Top shell of a floating pool skimmer. It closes the dry hull and carries the solar panel. Millimetres: x from the centre line, y aft, z above the keels.
- Solar laminate: 389 x 416 x 2, top at z 166, leads at (0, 10).
- Rim: meets a bumper on an oval 451 x 485, at z 145 at the ends, 113 amidships.
- Gasket, 9 to 12 from each screw on the dry side: slot 2.2 wide, floor at z 144.6 when squeezed. It runs behind a drained wet bay in the bow, x ±94 and forward of y -161, and passes ahead of the tray latch at y 159.
- 3.5 mm screws from below, seats at z 149: x ±176 at y -182, -120, -56, 56, 150; (±128, 208); (±70, 169); (±82, -213); (±72, -171). The seats at x ±176, y -120 and 56 lie in cups 5 deep and 7.7 across, which centre the deck before it meets the gasket.
- Silicone button, 22 across on a sealing foot of 28.4, at (0, -135); its board at z 158, on 2.2 mm screws at x ±18.5, 12 fore and aft of the button. Lights 9.5 x 2.4: one at x -27, three at x 27, 6.5 apart.
- Tray latch, 30 wide, y 191 to 211, top at z 125.5: reached from above and held against pulling aft.
- One-hand lift at the bow, 80 N.
- Sun, chlorine, frost; no standing water. It floats 1 degree down by the bow.
- 20,000 a year.

Sun and chlorine point to ASA, and the volume to one injection moulding with a 3 mm skin. Left solid, the pad round button and hand slot would be 4.8 mm thick, 1.8 mm too much, which brings sink marks and a longer cycle. So it is cored from below to z 162.8, up to 4 mm from its edge, and the gasket's wall, the bosses and their gussets run up to meet it. The core's sides slope, so that no thin blade of mould steel stands between them and the bosses at x ±72. The raised border of the finger well would miss the 3 mm too: ahead of the well and beside it, it would be solid, 5.5 mm wide and 6.5 mm high. It is cored from below to z 164.5, with 2 mm left beside the well and along its outer edge. The laminate lies in a recess 0.9 mm larger all round, which the deck can shrink into in frost, over ribs 1.5 mm thick and 7 mm deep that stiffen the large flat seat.

A hand slot 146 mm wide is cut behind the front rim. It is open below, so fingers curl under its front wall and rain falls through. Two scuppers beside it drain the lowest edge of the panel.

Under the skin, a wall follows the gasket. Its nose tapers to 1.1 mm, so it enters the 2.2 mm slot even when half a millimetre off. Each screw has its own boss, tied to that wall by a gusset, so the clamping force reaches the seal directly.

At the stern a finger well goes down to z 121. The latch rises 4.5 mm into it and catches on its aft wall, so one opening serves both finger and catch.

CAD program (CadQuery, mm):

```python
"""Deck."""

import math
import cadquery as cq

WALL = 3.0  # body and deck
THIN = 2.0  # wall of the finger well
DRAFT, PIN_DRAFT = 1.0, 0.6
PILOT = {2.2: 1.75, 2.9: 2.3, 3.5: 2.8}  # for screws that form their own thread
PANEL_PLAN = (190.5, -199.5, 217.5, 4.9, 3.65)
CREST_PLAN = (196, -206, 223, 4.9, 3.6)
SEAM_PLAN = (222, -240.5, 244, 3.7, 3.5)
PLAN_TAPER = 0.06  # narrower toward the stern
PLAN_POINTS = 80
CREST_LINE = ((-300, 174.5, 0), (10, 170.5, 9000), (300, 168.5, 0))
SEAM_LINE = ((-300, 156, 0), (-222, 141.5, 110), (-168, 119, 130), (-30, 112.5, 1200), (105, 116.5, 450), (300, 156.5, 0))
BAND = ((0.07, 4.6), (0.27, 6.8), (0.5, 6.8), (0.75, 4.2), (1, 0))  # share of the way from crest to seam, bulge
PANEL_TOP, PANEL_THICK, PANEL_GAP = 166, 2, 0.4
PANEL_SEAT = PANEL_TOP - PANEL_THICK
DECK_UNDER = PANEL_SEAT - WALL
CELL_FRONT = -99
LEAD_HOLE_D, LEAD_HOLE_AT = 10, (0, 10)
DECK_RIBS_X, DECK_RIBS_Y, DECK_RIB = (-110, 110), (-12, 75), (1.5, 7)  # places, then thickness and depth
BEAD_TOP, BEAD_WIDE = 167.5, 3.5  # the raised border of pad and finger well
PAD_TOP, PAD_CORNERS = 165.8, ((91, -201, 0), (57, -112, 32))
PAD_UNDER = PAD_TOP - WALL
HANDLE_CORNERS = ((73, -200.5, 3), (57, -168, 18))
HANDLE_FOOT = 150  # open below: rain falls through, and fingers curl under its front wall
SCUPPER = (78, 91.5, -198.5, -193.5)  # x and y of the slots that drain pad and laminate at their lowest edge
POCKET_CORNERS = ((20, 173, 17), (26, 215, 4))
POCKET_BORDER = ((24.5, 167.5, 22), (31.5, 214, 11), (52, 217, 0), (52, 219, 0))
POCKET_FOOT = 121  # the pocket is the finger well over the tray latch
BUTTON_Y, BUTTON_D = -135, 22
BUTTON_FOOT_D = 28.4
LIGHT_X, LIGHT_PITCH, LIGHT_SIZE = 27, 6.5, (9.5, 2.4)
STATUS_LIGHT = (-LIGHT_X, BUTTON_Y)
CHARGE_LIGHTS = [(LIGHT_X, BUTTON_Y + k * LIGHT_PITCH) for k in (-1, 0, 1)]
TUNNEL_HALF = 93.5
SIDE_X = 165
BOW_LINE = ((-171, 0), (-210, 58), (-232.5, 136))  # (y, z) on the centre line
BOW_AXIS_Y = 490  # the bow is swung about this point
BAY_END = -161
STERN_KEEL_Y, STERN_RAKE, BRIDGE_END = 154, 18.5, 160  # the sterns trim it 1 degree down by the bow
LEDGE = 136
TONGUE_TOP, TONGUE = 140, 2.2
GASKET_GAP = 4.6
NOSE_LAND = 1.1
WELL_TOP = 149
BOSS_D = 7
GUSSET = 1.8
CUP_HIGH = 5
APRON_SCREWS = {(s * x, y): (s * dx, dy) for x, y, dx, dy in (*((SIDE_X + 11, y, -11, 0) for y in (-182, -120, -56, 56, 150)),
                                                              (128, 208, 0, -10), (70, BRIDGE_END + 9, 0, -9.6)) for s in (-1, 1)}
BAY_SCREWS = {(s * x, y): (s * dx, dy) for x, y, dx, dy in ((82, -213, 12, 0), (72, BAY_END - 10, 0, 10)) for s in (-1, 1)}
BODY_SCREWS = BAY_SCREWS | APRON_SCREWS
CUPS = [(x, y) for x, y in APRON_SCREWS if y in (-120, 56)]
KEY_BOARD_TOP = 158
KEY_HOLES = [(x * 18.5, y * 12) for y in (-1, 1) for x in (-1, 1)]
KEY_SCREWS = [(x, BUTTON_Y + y) for x, y in KEY_HOLES]


def outline(corners):
    """A closed wire through corners (x, y, radius)."""
    face = cq.Face.makeFromWires(cq.Wire.makePolygon([cq.Vector(x, y, 0) for x, y, _ in corners], close=True))
    for x, y, radius in corners:
        if radius:
            corner = min(face.Vertices(), key=lambda v: math.hypot(v.X - x, v.Y - y))
            face = face.fillet2D(radius, [corner])
    return face.outerWire()


def symmetric(corners):
    """A wire whose right half is given."""
    return outline([*corners, *((-x, y, r) for x, y, r in reversed(corners))])


def oblong(x0, x1, y0, y1, radius=0):
    return outline([(x0, y0, radius), (x1, y0, radius), (x1, y1, radius), (x0, y1, radius)])


def centred(wide, long, radius=0):
    return oblong(-wide / 2, wide / 2, -long / 2, long / 2, radius)


def grown(wire, by, kind="arc"):
    return wire.offset2D(by, kind)[0]


def drafted(wire, z0, z1, angle=DRAFT):
    """The outline at z0, drawn to z1 and narrowing by the angle on the way."""
    solid = cq.Workplane(obj=wire).toPending().extrude(abs(z1 - z0), taper=angle)
    return (solid if z1 > z0 else solid.mirror("XY")).translate((0, 0, z0))


def flared(wire, z0, z1, angle=DRAFT):
    """The outline at z0, drawn to z1 and widening by the angle on the way."""
    return drafted(grown(wire, abs(z1 - z0) * math.tan(math.radians(angle)), "intersection"), z1, z0, angle)


def together(parts):
    """One workplane that holds several parts."""
    return cq.Workplane().newObject([part.val() for part in parts])


def pins(points, root, tip, d, angle=DRAFT):
    """Bosses or cored holes along z, d across at the tip and wider at the root."""
    high, way = abs(tip - root), cq.Vector(0, 0, math.copysign(1, tip - root))
    places = [cq.Vector(x, y, root) for x, y in points]
    if not angle:
        return cq.Workplane().newObject([cq.Solid.makeCylinder(d / 2, high, p, way) for p in places])
    wide = d / 2 + high * math.tan(math.radians(angle))
    return cq.Workplane().newObject([cq.Solid.makeCone(wide, d / 2, high, p, way) for p in places])


def pilots(points, mouth, floor, screw):
    """Cored holes for screws that form their own thread; they start 1 outside their mouth."""
    tip = PILOT[screw] - 2 * abs(floor - mouth) * math.tan(math.radians(PIN_DRAFT))
    return pins(points, mouth + math.copysign(1, mouth - floor), floor, tip, PIN_DRAFT)


def side_view(line):
    """The outline of the area under a side-view line."""
    return outline([*line, (line[-1][0], -100, 0), (line[0][0], -100, 0)])


def spans(line):
    """The lines and arcs of a side-view line: both ends, and centre and radius of an arc."""
    edges = [e for e in side_view(line).Edges() if e.Center().y > 50]
    return [(*sorted((e.startPoint(), e.endPoint()), key=lambda p: p.x),
             (e.arcCenter(), e.radius()) if e.geomType() == "CIRCLE" else None) for e in edges]


CREST, SEAM = spans(CREST_LINE), spans(SEAM_LINE)


def height(line, y):
    """The height of a side-view line, given by its spans, at y."""
    a, b, arc = next(span for span in line if span[0].x <= y <= span[1].x)
    if not arc:
        return a.y + (b.y - a.y) * (y - a.x) / (b.x - a.x)
    centre, radius = arc
    return centre.y + math.copysign(math.sqrt(radius ** 2 - (y - centre.x) ** 2), a.y - centre.y)


def crest_z(y):
    return height(CREST, y)


def seam_z(y):
    return height(SEAM, y)


def plan_points(plan):
    """Points round an outline in plan, each with the way out."""
    half, bow, stern, *fullness = plan
    points = []
    for k in range(PLAN_POINTS):
        u, v = -math.sin(2 * math.pi * k / PLAN_POINTS), math.cos(2 * math.pi * k / PLAN_POINTS)
        n = fullness[v > 0]
        reach = (abs(u) ** n + abs(v) ** n) ** (-1 / n)
        points.append(cq.Vector(half * reach * u * (1 - PLAN_TAPER * reach * v), (bow + stern) / 2 + (stern - bow) / 2 * reach * v, 0))
    return [(p, (points[(k + 1) % PLAN_POINTS] - points[k - 1]).cross(cq.Vector(0, 0, 1)).normalized()) for k, p in enumerate(points)]


def ring(plan, out, z):
    """Points round an outline, set out from it; z is a height or a function of y."""
    flat = [p + way * out for p, way in plan_points(plan)]
    return [cq.Vector(p.x, p.y, z(p.y) if callable(z) else z) for p in flat]


def loop(points):
    return cq.Wire.assembleEdges([cq.Edge.makeSpline(points, periodic=True, parameters=list(range(len(points) + 1)))])


def skinned(runs, caps=()):
    """A solid whose faces are lofted through each run of rings, shut by flat faces on the caps."""
    lofts = [cq.Solid.makeLoft([loop(r) for r in run], len(run) == 2) for run in runs]
    faces = [f for loft in lofts for f in loft.Faces() if f.geomType() != "PLANE"]  # without the lofts' own ends
    shell = cq.Shell.makeShell(faces + [cq.Face.makeFromWires(loop(r)) for r in caps])
    return cq.Workplane(obj=cq.Solid.makeSolid(shell).fix())


def band_rings(depth=0):
    """The deck's band from crest to seam, at a depth under its skin."""
    crest, seam = ring(CREST_PLAN, 0, crest_z), ring(SEAM_PLAN, 0, seam_z)
    ways = [way for _, way in plan_points(SEAM_PLAN)]
    rings = [crest] + [[a + (b - a) * share + way * bulge for a, b, way in zip(crest, seam, ways)] for share, bulge in BAND]
    if not depth:
        return rings
    inner = [[p - cq.Vector(0, 0, depth) for p in crest]]
    for before, here, after in zip(rings, rings[1:], rings[2:]):
        inner.append([p - (c - a).cross(cq.Vector(0, 0, 1).cross(way)).normalized() * depth
                      for a, p, c, way in zip(before, here, after, ways)])
    return inner + [ring(SEAM_PLAN, -1.1 * depth, seam_z)]


def deck_room(depth):
    """The room under the deck, up to that depth from its skin."""
    band, seat, floor = band_rings(depth), ring(PANEL_PLAN, PANEL_GAP + depth, PANEL_SEAT - depth), ring(SEAM_PLAN, -1.1 * depth, 60)
    return skinned([[seat, band[0]], band, [band[-1], floor]], [seat, floor])


def bow_y(z):
    """Where the bow lies on the centre line at height z."""
    arc = cq.Edge.makeThreePointArc(*(cq.Vector(y, h, 0) for y, h in BOW_LINE))
    centre = arc.arcCenter()
    return centre.x - math.sqrt(arc.radius() ** 2 - (z - centre.y) ** 2)


def stern_y(z):
    return STERN_KEEL_Y + z * math.tan(math.radians(STERN_RAKE))


def seal_line(out):
    """The joint between body and deck in plan, set out from its middle. It runs behind the wet bay."""
    nose, tail, side, notch, bridge = bow_y(LEDGE) + 1.6, stern_y(LEDGE) - 0.9, SIDE_X, TUNNEL_HALF + 0.6, BRIDGE_END - 0.6

    def on_bow(x):
        return (x, BOW_AXIS_Y - math.sqrt((BOW_AXIS_Y - nose) ** 2 - x ** 2))

    line = (
        cq.Workplane()
        .moveTo(*on_bow(-side))
        .threePointArc(on_bow(-(side + notch) / 2), on_bow(-notch))
        .lineTo(-notch, BAY_END)
        .lineTo(notch, BAY_END)
        .lineTo(*on_bow(notch))
        .threePointArc(on_bow((side + notch) / 2), on_bow(side))
        .lineTo(side, tail)
        .lineTo(notch, tail)
        .lineTo(notch, bridge)
        .lineTo(-notch, bridge)
        .lineTo(-notch, tail)
        .lineTo(-side, tail)
        .close()
    )
    face = cq.Face.makeFromWires(line.val())
    face = face.fillet2D(4.5, [v for v in face.Vertices() if abs(v.X) < side - 1])
    face = face.fillet2D(7, [v for v in face.Vertices() if abs(v.X) > side - 1])
    return grown(face.outerWire(), out)


def seal_prism(out0, out1, z0, z1):
    """The room inside the seal's outline, set out by one amount at z0 and another at z1."""
    wires = [seal_line(out0).translate(cq.Vector(0, 0, z0)), seal_line(out1).translate(cq.Vector(0, 0, z1))]
    return cq.Workplane(obj=cq.Solid.makeLoft(wires, True))


def gusset(screw):
    """The rib from a body screw to the seal's wall, in plan."""
    (x, y), (dx, dy) = screw, BODY_SCREWS[screw]
    return centred(abs(dx) or GUSSET, abs(dy) or GUSSET).translate(cq.Vector(x + dx / 2, y + dy / 2, 0))


def handle(depth, top, foot):
    """The hand slot behind the front rim, to a depth in its wall."""
    return drafted(grown(symmetric(HANDLE_CORNERS), depth + (top - PAD_TOP) * math.tan(math.radians(3))), top, foot, 3)


def scuppers():
    return flared(oblong(*SCUPPER, 2), DECK_UNDER - 2, BEAD_TOP + 1).mirror("YZ", union=True)


def pocket(depth, top, foot):
    """The finger well at the stern, to a depth in its wall."""
    return drafted(grown(symmetric(POCKET_CORNERS), depth + (top - BEAD_TOP) * math.tan(math.radians(2))), top, foot, 2)


def light_face(out):
    return centred(LIGHT_SIZE[0] + 2 * out, LIGHT_SIZE[1] + 2 * out, 0.8 + out)


def seal_band(half0, half1, z0, z1):
    """A ring along the seal, of one half width at z0 and another at z1."""
    return seal_prism(half0, half1, z0, z1).cut(seal_prism(-half0, -half1, z0, z1))


outer, inner = band_rings(), band_rings(WALL)
seat, lip = ring(PANEL_PLAN, PANEL_GAP, PANEL_SEAT), ring(PANEL_PLAN, PANEL_GAP + 0.2, PANEL_TOP + 0.2)
under = ring(PANEL_PLAN, PANEL_GAP + WALL, DECK_UNDER)
slope = [cq.Vector((a.x + b.x) / 2, (a.y + b.y) / 2, b.z - 0.2 * (b.z - a.z)) for a, b in zip(lip, outer[0])]

pad = (
    drafted(symmetric(PAD_CORNERS), DECK_UNDER + 1, BEAD_TOP, 3)
    .faces(">Z").edges().fillet(1.2)
    .cut(drafted(grown(symmetric([(93, -206, 0), PAD_CORNERS[1]]), -BEAD_WIDE + 1), BEAD_TOP + 1, PAD_TOP, 35))
)

border = (
    drafted(symmetric(POCKET_BORDER), DECK_UNDER + 1, BEAD_TOP, 0)
    .cut(pocket(0, 175, 150))
    .faces(">Z").edges().filter(lambda e: e.Center().y < 216.9 and abs(e.Center().x) < 50).fillet(1.5)
)

slot = (
    handle(WALL, PAD_TOP - 0.5, HANDLE_FOOT)
    .cut(handle(0, 180, 140))
    .faces("<Z").edges().fillet(1.2)
)

# the wall that comes down on the gasket with a tapered nose, the screw bosses with their gussets, and ribs under the laminate's seat
foot, half = TONGUE_TOP + GASKET_GAP, TONGUE / 2 - 0.05
gussets = [flared(gusset(screw), WELL_TOP + 0.5 + CUP_HIGH * (screw in CUPS), 180, 0.55) for screw in BODY_SCREWS]
thick, deep = DECK_RIB
ribs = [oblong(x - thick / 2, x + thick / 2, CELL_FRONT, BRIDGE_END - 10) for x in DECK_RIBS_X]
ribs += [oblong(10 - SIDE_X, SIDE_X - 10, y - thick / 2, y + thick / 2) for y in DECK_RIBS_Y]
underside = (
    seal_band(NOSE_LAND / 2, half, foot, foot + 1.5)
    .union(seal_band(half, half + 0.35, foot + 1.5, 180))
    .union(pins(BODY_SCREWS, 180, WELL_TOP, BOSS_D))
    .union(together(gussets))
    .cut(pilots(BODY_SCREWS, WELL_TOP, 172, 3.5))  # cored up to the wall
    .union(together([drafted(rib, DECK_UNDER + 1, DECK_UNDER - deep) for rib in ribs]))
    .intersect(deck_room(WALL / 3))  # they end inside the skin, and above the pad's core
)

deck = skinned([[seat, lip], [lip, slope, outer[0], outer[1]], outer[1:], [outer[-1], inner[-1]], inner, [inner[0], under]], [seat, under])
deck = deck.union(pad).union(border)

# pad and border are cored to the skin's thickness, before hand slot and finger well get their walls
core = grown(symmetric([*POCKET_BORDER[:3], (52, 225, 0)]), -THIN)
deck = (
    deck.cut(drafted(grown(symmetric(PAD_CORNERS), -WALL), DECK_UNDER - 1, PAD_UNDER, 20))
    .cut(drafted(core, DECK_UNDER - 1, BEAD_TOP - WALL).intersect(drafted(oblong(-37, 37, 160, 218), DECK_UNDER - 2, BEAD_TOP, 0)))
    .union(slot)
    .union(pocket(THIN, BEAD_TOP - 2, POCKET_FOOT))
    .cut(handle(0, 180, HANDLE_FOOT + 5))
    .cut(pocket(0, 180, 110))
    .cut(scuppers())
    # cores the rim behind the well
    .cut(drafted(oblong(-38, 38, POCKET_CORNERS[1][1] + THIN + 0.3, CREST_PLAN[2] - 0.5, 2), DECK_UNDER - 1, BEAD_TOP - WALL))
    .union(pins(KEY_SCREWS, PAD_UNDER + 1, KEY_BOARD_TOP, 4.6))
)

# a collar backs the button's foot against the water
key, rim = [(0, BUTTON_Y)], KEY_BOARD_TOP + 0.6
deck = deck.union(pins(key, PAD_UNDER + 1, rim, BUTTON_FOOT_D + 3.4).cut(pins(key, rim - 1, PAD_UNDER + 2, BUTTON_FOOT_D)))

lights = [drafted(light_face(0.05).translate(cq.Vector(x, y, 0)), PAD_UNDER - 1, BEAD_TOP, 0) for x, y in (STATUS_LIGHT, *CHARGE_LIGHTS)]
deck = (
    deck.cut(together(lights))
    .cut(pins(key, PAD_UNDER - 1, BEAD_TOP, BUTTON_D, 0))
    .cut(pins([LEAD_HOLE_AT], DECK_UNDER - 1, PANEL_SEAT + 1, LEAD_HOLE_D, 0))
    .cut(pilots(KEY_SCREWS, KEY_BOARD_TOP, PAD_UNDER + 0.8, 2.2))
    .union(underside)
)

result = deck
```
